This base closes the backing end of a small turbomolecular pump. Heights run from its joint face, away from the inlet; angles run counter-clockwise seen from the far end.

1. Housing: 78 mm bore; M4 threads on 88 mm at 0, 90, 135, 180, 270, 315°. Screws press the base on the stator stack at -8 mm with 18.6 kN.
2. Drag sleeve: 72 mm, to 20.5 mm.
3. Bearing carrier: seat 22 mm, pilot 36 mm, M3 on 43 mm at 110, 210, 330°; 6 mm ducts on 44 mm at 9, 27°.
4. Motor: 35.9 mm, from 24.5 to 34.5 mm; 28 mm windings to 38 mm, 3.3 mm leads alongside.
5. Bearing cap: seat 50 mm, pilot 24 mm, flange 39.5 x 6 mm, M3 on 30 mm at 30, 150, 270°.
6. Ports, 35 mm up, faces 45.5 mm from the axis: backing M18x1, 18°; cable M16x1.5, 70°, with 14.2 mm feedthrough 18.5 mm deep; purge M5, 225°.
7. Cold plate: four M4, 67 mm circle.
8. Drum gap 0.3 mm; 15 W to air; 1,500 yearly.

The base lines up both bearing holders, carries the stack's clamping load and seals three ports. It is turned from 6061-T6 bar, which has no casting pores to leak, and the ports are milled. The 72, 36 and 24 mm bores are cut in one chucking, because the drum has only 0.3 mm around it.

An 8 mm spigot presses on the stack. Its seal groove leaves a 1.5 mm wall, which bears 18,600 N / 346 mm² = 54 MPa, far below the alloy's yield of about 275 MPa.

Three grooves, 3.5 mm wide and 6 mm deep, add about 90 cm² of cooling surface. The 80 mm end face stands 6 mm proud, so the 4 mm screw heads beside it stay clear of the cold plate.

Behind the motor the bore narrows to 35 mm. That step stops the core, and leaves 3.5 mm round the windings for the leads. The backing port ends 2 mm short of the motor bore, so pumped gas arrives through the two ducts and not through the motor.

The part in CadQuery (millimetres):

```python
"""Base."""

from math import cos, radians, sin
import cadquery as cq

BODY_D, EDGE, LEAD_IN = 95, 0.3, 0.5
STACK_D = 78
STACK_PLAY = 0.05
TIE_CIRCLE, TIE_ANGLES = 88, (0, 90, 135, 180, 270, 315)
TIE_HOLE = 4.5
RIM_H, BASE_H, PAD_D = 50, 56, 80
FIN_ROOT_D, FIN_GAP, FIN_Z = 83, 3.5, (3, 10, 17)
PAD_CIRCLE, PAD_ANGLES, PAD_TAP = 67, (0, 90, 180, 270), (4, 8, 10)
SPIGOT_L, SPIGOT_GROOVE = 8, (75, -5.6, -2.8)
DRAG_SEAT_D, FLOOR = 72, 22
MOTOR_D, MOTOR_SEAT, COIL_ROOM_D, COIL_ROOM_END = 36, 34.5, 35, 40  # leaves a trough for the leads round the end winding
DUCT_D, DUCT_CIRCLE, DUCT_SPREAD = 6, 44, 9  # two ducts lead from inside the drum through the carrier to the foreline
PORT_Z, PORT_FACE = 35, 45.5
FORELINE_ANGLE, GLAND_ANGLE, PURGE_ANGLE = 18, 70, 225
STUB_THREAD, GLAND_THREAD, PURGE_THREAD = (18, 1), (16, 1.5), (5, 0.8)
PORT_TAP = 10.5
HEADER_TAP = 16.25
FORELINE_PORT = {"spot face": (25, 0), "seal recess": (22, 1.5), "core hole": (17, 25.5)}
GLAND_PORT = {"spot face": (23, 0), "core hole": (14.5, 18.5), "seal recess": (13, 19.65), "lead passage": (9, 31)}
PURGE_PORT = {"well": (14, 6), "seal recess": (8, 6.75), "core hole": (4.2, 31)}
PORTS = [(FORELINE_ANGLE, FORELINE_PORT, STUB_THREAD, PORT_TAP), (GLAND_ANGLE, GLAND_PORT, GLAND_THREAD, HEADER_TAP),
         (PURGE_ANGLE, PURGE_PORT, PURGE_THREAD, PURGE_PORT["well"][1] + PORT_TAP)]
DUCT_ANGLES = FORELINE_ANGLE - DUCT_SPREAD, FORELINE_ANGLE + DUCT_SPREAD
CARRIER_CIRCLE, CARRIER_ANGLES = 43, (110, 210, 330)  # uneven, so that it fits only with the ducts in line
SMALL_TAP = (3, 6.2, 7.7)
CAP_RECESS_D = 40
CAP_CIRCLE, CAP_ANGLES = 30, (30, 150, 270)
CAP_T = 6
CAP_PILOT_D = 24
PITCH = {3: 0.5, 4: 0.7}


def boss(d, z0, z1, points=((0, 0),)):
    """Cylinders along z, between two heights."""
    return cq.Workplane("XY", origin=(0, 0, z0)).pushPoints(points).circle(d / 2).extrude(z1 - z0)


def groove(mouth_d, root_d, z0, z1):
    """The ring that a groove takes away."""
    return cq.Workplane("XY", origin=(0, 0, z0)).circle(mouth_d / 2).circle(root_d / 2).extrude(z1 - z0)


def tapped(thread, deep, drilled, z, points, way=-1):
    """Blind tapped holes from height z."""
    return boss(thread, z, z + way * deep, points).union(
        boss(thread - PITCH[thread], z, z + way * drilled, points))


def rims(piece, *places):
    """The circular edges at these (diameter, z)."""
    return piece.edges("%CIRCLE").filter(lambda e: any(
        abs(2 * e.radius() - d) < 1e-3 and (e.arcCenter() - cq.Vector(0, 0, z)).Length < 1e-3
        for d, z in places))


def on_circle(d, angles):
    return [(d / 2 * cos(radians(a)), d / 2 * sin(radians(a))) for a in angles]


def port(angle):
    """The middle of a port's face in the base, z pointing outward."""
    x, y = cos(radians(angle)), sin(radians(angle))
    return cq.Plane(origin=(PORT_FACE * x, PORT_FACE * y, PORT_Z), xDir=(0, 0, -1), normal=(x, y, 0))


base = (
    boss(BODY_D, 0, RIM_H)
    .union(boss(PAD_D, RIM_H, BASE_H))
    .union(boss(STACK_D - STACK_PLAY, -SPIGOT_L, 0))
    .cut(groove(STACK_D, *SPIGOT_GROOVE))
)
for z in FIN_Z:
    base = base.cut(groove(BODY_D, FIN_ROOT_D, z, z + FIN_GAP))
    base = rims(base, (BODY_D, z), (BODY_D, z + FIN_GAP)).chamfer(EDGE)
for d, end in (DRAG_SEAT_D, FLOOR), (MOTOR_D, MOTOR_SEAT), (COIL_ROOM_D, COIL_ROOM_END), (CAP_PILOT_D, BASE_H):
    base = base.cut(boss(d, -SPIGOT_L, end))
base = base.cut(boss(CAP_RECESS_D, BASE_H - CAP_T, BASE_H))
base = rims(base, (BODY_D, 0), (BODY_D, RIM_H), (PAD_D, BASE_H), (CAP_RECESS_D, BASE_H)).chamfer(EDGE)
base = rims(base, (STACK_D - STACK_PLAY, -SPIGOT_L), (DRAG_SEAT_D, -SPIGOT_L), (MOTOR_D, FLOOR),
            (CAP_PILOT_D, BASE_H - CAP_T)).chamfer(LEAD_IN)

base = (
    base
    .cut(boss(TIE_HOLE, 0, RIM_H, on_circle(TIE_CIRCLE, TIE_ANGLES)))
    .cut(tapped(*PAD_TAP, BASE_H, on_circle(PAD_CIRCLE, PAD_ANGLES)))
    .cut(tapped(*SMALL_TAP, BASE_H - CAP_T, on_circle(CAP_CIRCLE, CAP_ANGLES)))
    .cut(tapped(*SMALL_TAP, FLOOR, on_circle(CARRIER_CIRCLE, CARRIER_ANGLES), way=1))
)
for angle, steps, thread, deep in PORTS:
    for d, depth in (*steps.values(), (thread[0], deep)):
        base = base.cut(
            cq.Workplane(port(angle)).workplane(offset=-depth)
            .circle(d / 2).extrude(depth + BODY_D / 2 - PORT_FACE + 1)
        )
base = base.cut(boss(DUCT_D, FLOOR, PORT_Z, on_circle(DUCT_CIRCLE, DUCT_ANGLES)))

result = base
```
